Two of these span the floor of a robot's welded steel frame, so 400 a year. Each carries an electronics box on top and a battery tray underneath.

Take the middle of the span as datum. The side members' inner faces are at ±163 mm; they are 20 mm square tubes. The box is held by M5 screws from above at ±124 mm. The tray is held by M5 screws from below at ±114 mm. The screws reach 13.5 mm in from the top and 13 mm from the bottom. No spanner reaches the far side. Box and tray each stand 1 mm off the piece.

The worst jolt puts 200 N down, shared by the two ends. On one of the two, a nose brace ends on the front face at each side, 157 mm out. A kerb knock pushes 1,670 N back and 1,400 N outwards there. Outdoor use.

Each end sees 100 N at most 49 mm from its support, which is 4.9 N m. A 20 × 20 × 1.2 mm S235 tube has a section modulus near 500 mm³, so the stress is about 10 MPa. The kerb knock adds 1,670 N × 6 mm, or 20 MPa, and 16 MPa of pull. The tube is chosen to match the 20 mm side members and to weld to them. It is sawn square at 326 mm.

Four 7 mm holes take M5 rivet nuts: two in the upper wall at ±124 mm and two in the lower wall at ±114 mm. The nuts need no hand behind them, and their 1 mm heads set the gap to box and tray. The holes are drilled after welding, so that distortion does not shift them.

Until then the tube would be sealed by its end welds. A 4 mm hole in the middle of the lower wall lets the hot air out.

CAD program (build123d, mm):

```python
"""Floor cross tube."""

from math import cos, radians, sin, tan
from build123d import *

CUT, KEEP = Mode.SUBTRACT, Mode.INTERSECT
SIDES = (-1, 1)  # right, left
UP = (0, 0, 1)
DOWN = (0, 0, -1)
RIVET_HOLE = {5: 7, 6: 9}
RIVET_HEAD = {5: 1, 6: 1.5}
VENT_D = 4
NUT_ROOM = 12
DECK_Z = 325
DECK_T = 2
DECK_REAR = -53
DECK_KNEE = 358
DECK_Y = 192
TAPER = 23
LEG_SCREW_Z = 273
TUBE, TUBE_WALL = 20, 1.2
RAIL_Y = 173
TOP_Z, MID_Z, LOW_Z = DECK_Z - DECK_T - RIVET_HEAD[6] - TUBE / 2, 273, 210
REAR_POST_X, FRONT_POST_X, FRONT_POST_Z = DECK_REAR + DECK_T + RIVET_HEAD[5] + TUBE / 2, 258, 182
NOSE_X = 508
NOSE_BOLT_Y = 53
RAIL_KNEE = DECK_KNEE - (DECK_Y - RAIL_Y) * tan(radians(TAPER / 2))
NOSE_CROSS_Y = RAIL_Y - (NOSE_X - RAIL_KNEE) * tan(radians(TAPER)) + TUBE / 2 / cos(radians(TAPER))
CROSS_Y = RAIL_Y - TUBE / 2
FRAME_FLOOR = LOW_Z - TUBE / 2
PLATE_T = 5
BRACE_ANGLE = 40
SEAT_FLANGE_X = 405
CASTOR_H = 235  # total height, floor to plate top
BAY_SCREW_Y = 114
BOX_SCREW_Y = 124
HATCH_SCREW_X = (141, 249)
HATCH_SCREW_S = 25
LAMP_AT = (9, -146)
LAMP_HOLES = 54


def rod(d, start, end, axis="z", at=(0, 0), mode=Mode.ADD):
    """A cylinder between two stations of an axis; at: the other two coordinates."""
    middle = list(at)
    middle.insert("xyz".index(axis), (start + end) / 2)
    with Locations(tuple(middle)):
        Cylinder(d / 2, abs(end - start), rotation={"x": (0, 90, 0), "y": (90, 0, 0), "z": (0, 0, 0)}[axis], mode=mode)


def about(size, middle=0):
    return middle - size / 2, middle + size / 2


def rounded_path(corners, radii, closed):
    """Straight runs between the corners, joined by arcs."""
    corners, stations = [Vector(c) for c in corners], []
    for i, (p, r) in enumerate(zip(corners, radii)):
        if not r:
            stations.append((p,))
            continue
        back, on = (corners[i - 1] - p).normalized(), (corners[(i + 1) % len(corners)] - p).normalized()
        half = radians(back.get_angle(on)) / 2
        stations.append((p + back * (r / tan(half)), p + (back + on).normalized() * (r / sin(half) - r), p + on * (r / tan(half))))
    with BuildLine() as path:
        for here, there in zip(stations, stations[1:] + [stations[0] if closed else None]):
            if len(here) == 3:
                ThreePointArc(*here)
            if there and (there[0] - here[-1]).length > 1e-6:
                Line(here[-1], there[0])
    return path.wire()


def outline(points, plane=Plane.XY):
    """A closed sketch through corners (u, v) or (u, v, radius)."""
    face = Face(rounded_path([p[:2] for p in points], [p[2] if len(p) > 2 else 0 for p in points], True))
    return plane * (face if face.normal_at().Z > 0 else -face)


POST_TOP, LOW_TOP = TOP_Z - TUBE / 2, LOW_Z + TUBE / 2
NOSE_RAIL_L = (NOSE_X - TUBE / 2 - RAIL_KNEE) / cos(radians(TAPER))
NOSE_RAIL_HOLE = HATCH_SCREW_S - (DECK_Y - RAIL_Y) * tan(radians(TAPER / 2))
BRACE_L = (SEAT_FLANGE_X - FRONT_POST_X - TUBE / 2) / cos(radians(BRACE_ANGLE))
TUBES = {
    "Top rail": ((REAR_POST_X - TUBE / 2, RAIL_KNEE), (0, 0),
                 [(REAR_POST_X, RIVET_HOLE[6], UP)] + [(x, NUT_ROOM, UP) for x in (*about(LAMP_HOLES, LAMP_AT[0]), *HATCH_SCREW_X)]),
    "Side rail": ((REAR_POST_X + TUBE / 2, FRONT_POST_X - TUBE / 2), (0, 0), [(REAR_POST_X + 2 * TUBE, VENT_D, DOWN)]),
    "Rear post": ((FRAME_FLOOR, POST_TOP), (0, 0), [(LEG_SCREW_Z, RIVET_HOLE[5], UP)]),
    "Front post": ((FRONT_POST_Z, POST_TOP), (0, 0), []),
    "Upper spacer": ((MID_Z + TUBE / 2, POST_TOP), (0, 0), [((MID_Z + TOP_Z) / 2, VENT_D, DOWN)]),
    "Lower spacer": ((LOW_TOP, MID_Z - TUBE / 2), (0, 0), [((LOW_Z + MID_Z) / 2, VENT_D, DOWN)]),
    "Rear cross tube": ((-CROSS_Y, CROSS_Y), (0, 0), [(0, VENT_D, DOWN)]),
    "Top cross tube": ((-CROSS_Y, CROSS_Y), (0, 0), [(0, VENT_D, DOWN)]),
    "Floor cross tube": ((-CROSS_Y, CROSS_Y), (0, 0),
                         [(s * BOX_SCREW_Y, RIVET_HOLE[5], UP) for s in SIDES] + [(s * BAY_SCREW_Y, RIVET_HOLE[5], DOWN) for s in SIDES] + [(0, VENT_D, DOWN)]),
    "Right nose rail": ((0, NOSE_RAIL_L), (TAPER, TAPER), [(NOSE_RAIL_HOLE, NUT_ROOM, UP)]),
    "Left nose rail": ((0, NOSE_RAIL_L), (-TAPER, -TAPER), [(NOSE_RAIL_HOLE, NUT_ROOM, UP)]),
    "Nose cross tube": ((-NOSE_CROSS_Y, NOSE_CROSS_Y), (-TAPER, TAPER), [(s * NOSE_BOLT_Y, RIVET_HOLE[6], UP) for s in SIDES]),
    "Castor brace": ((0, BRACE_L), (BRACE_ANGLE, BRACE_ANGLE), [(2 * TUBE, VENT_D, UP), (2 * TUBE, VENT_D, DOWN)]),
    "Nose post": ((CASTOR_H + PLATE_T, POST_TOP), (0, 0), [(MID_Z, VENT_D, UP)]),
}
name = "Floor cross tube"

(start, end), mitres, drilled = TUBES[name]
first, last = (TUBE * tan(radians(m)) for m in mitres)
with BuildPart() as tube:
    with BuildSketch(Plane.YZ.offset(start - TUBE)):
        RectangleRounded(TUBE, TUBE, 2 * TUBE_WALL)
        RectangleRounded(TUBE - 2 * TUBE_WALL, TUBE - 2 * TUBE_WALL, TUBE_WALL, mode=CUT)
    extrude(amount=end - start + 2 * TUBE)
    extrude(outline([(start - first, -TUBE), (end - last, -TUBE), (end + last, TUBE), (start + first, TUBE)]), amount=TUBE, both=True, mode=KEEP)
    for x, d, wall in drilled:
        rod(d, 0, wall[2] * TUBE, at=(x, 0), mode=CUT)

result = tube.part
```
